Between a drive's earthed heat sink and its live power board there are 9 mm, and solder tails hang up to 2.4 mm below the board. This piece is glued to the sink's face and guards it against contact with them. In mm back from the drive's front and up from its underside, the face spans 9 to 145.5 and 1 to 183, and a plate's earthed tab, 1.5 mm thick, covers it from 127 back between 26 and 164 up. The longest tails, those of two capacitors on the 310 V bus, stand at (116.5 and 126.5, 117 and 153.5). Three parts must touch bare metal: a module 24 x 38 centred at (73.5, 45), a rectifier 25 x 35 at (75.4, 112) and a transistor 15.9 x 10.2 at (46.65, 81). So must hexagon spacers, 5 mm across flats, at (21.7 and 95.7, 14 and 172) and (21.7, 66). The drive may run hot, and 4,000 are needed a year.

A flat barrier that must not feed a fire can be a film, so I use flame-retardant polycarbonate, 0.5 mm thick. It is stiff enough to lie flat and leaves more than 6 mm under the solder tails that it covers. A steel-rule die cuts the outline, windows and holes in one stroke.

It covers 11 to 126 mm back and 5 to 181 up. That stops 1 mm short of the plate's tab, which stays bare. Where the brief places them, two of the capacitors' four tails, at 126.5, hang past the film's edge, with only 9 - 2.4 - 1.5 = 5.1 mm of air between them and the tab. A wider film would only run under the tab and leave it bare, so I have asked the power board's designer to give both capacitors a quarter turn about their centres. Their holes move to (121.5, 112 and 122) and (121.5, 148.5 and 158.5), and all four tails then hang over the film, 4.5 mm inside its edge.

The three windows are only 0.5 to 1.5 mm larger than their parts on each side. The parts then lie on bare metal and cool well, while the film still reaches under their legs.

The spacers measure 5.8 mm over their corners and pass through 6.5 mm holes. They stand on the sink itself, so the board's height doesn't depend on the film, and its screws can't work loose as plastic creeps.

The part in CadQuery (millimetres):

```python
"""Insulating sheet."""

import cadquery as cq

LEFT_TAB_Y = 127
SINK_FRONT = 9
FIN_PITCH = 7.4
FIN_FIRST = 10.6
BOARD_Z = (8, 178)
MODULE = (24, 38, 3.5)
BRIDGE = (25, 35, 5)
BRIDGE_HOLE = 7
CHOPPER = (15.9, 10.2, 4.7)
CHOPPER_HOLE = 3.3
INSULATOR_T, INSULATOR_HOLE = 0.5, 6.5


def fin_gap(k):
    """The middle of a gap between fins, where a drill comes out clear."""
    return FIN_FIRST + FIN_PITCH * (k + 0.5)


STACK_POSTS = [(fin_gap(k), z) for k in (1, 11) for z in (14, 172)]  # back from the drive's front, up from its underside
POWER_POSTS = [(fin_gap(16), 12), (fin_gap(16), 174), (fin_gap(1), 66)]
MODULE_AT, BRIDGE_AT, CHOPPER_AT = (fin_gap(8), 45), (fin_gap(9), 112), (fin_gap(5), 81)


def rectangle(x0, x1, y0, y1, radius):
    return (
        cq.Workplane("XY", origin=(x0, y0, 0))
        .box(x1 - x0, y1 - y0, INSULATOR_T, centered=False)
        .edges("|Z")
        .fillet(radius)
    )


def centred(at, wide, high, radius=1):
    return rectangle(at[0] - wide / 2, at[0] + wide / 2, at[1] - high / 2, at[1] + high / 2, radius)


INSULATOR_WINDOWS = [
    centred(MODULE_AT, MODULE[0] + 1, MODULE[1] + 3),
    centred((BRIDGE_AT[0] + BRIDGE_HOLE - BRIDGE[0] / 2, BRIDGE_AT[1]), BRIDGE[0] + 1, BRIDGE[1] + 1),
    centred((CHOPPER_AT[0] + CHOPPER_HOLE - CHOPPER[0] / 2, CHOPPER_AT[1]), CHOPPER[0] + 1, CHOPPER[1] + 1),
]
INSULATOR_HOLES = [p for p in STACK_POSTS + POWER_POSTS if p[0] < LEFT_TAB_Y]

part = rectangle(SINK_FRONT + 2, LEFT_TAB_Y - 1, BOARD_Z[0] - 3, BOARD_Z[1] + 3, 2)
for window in INSULATOR_WINDOWS:
    part = part.cut(window)

holes = cq.Workplane("XY").pushPoints(INSULATOR_HOLES).circle(INSULATOR_HOLE / 2).extrude(INSULATOR_T)

result = part.cut(holes)
```
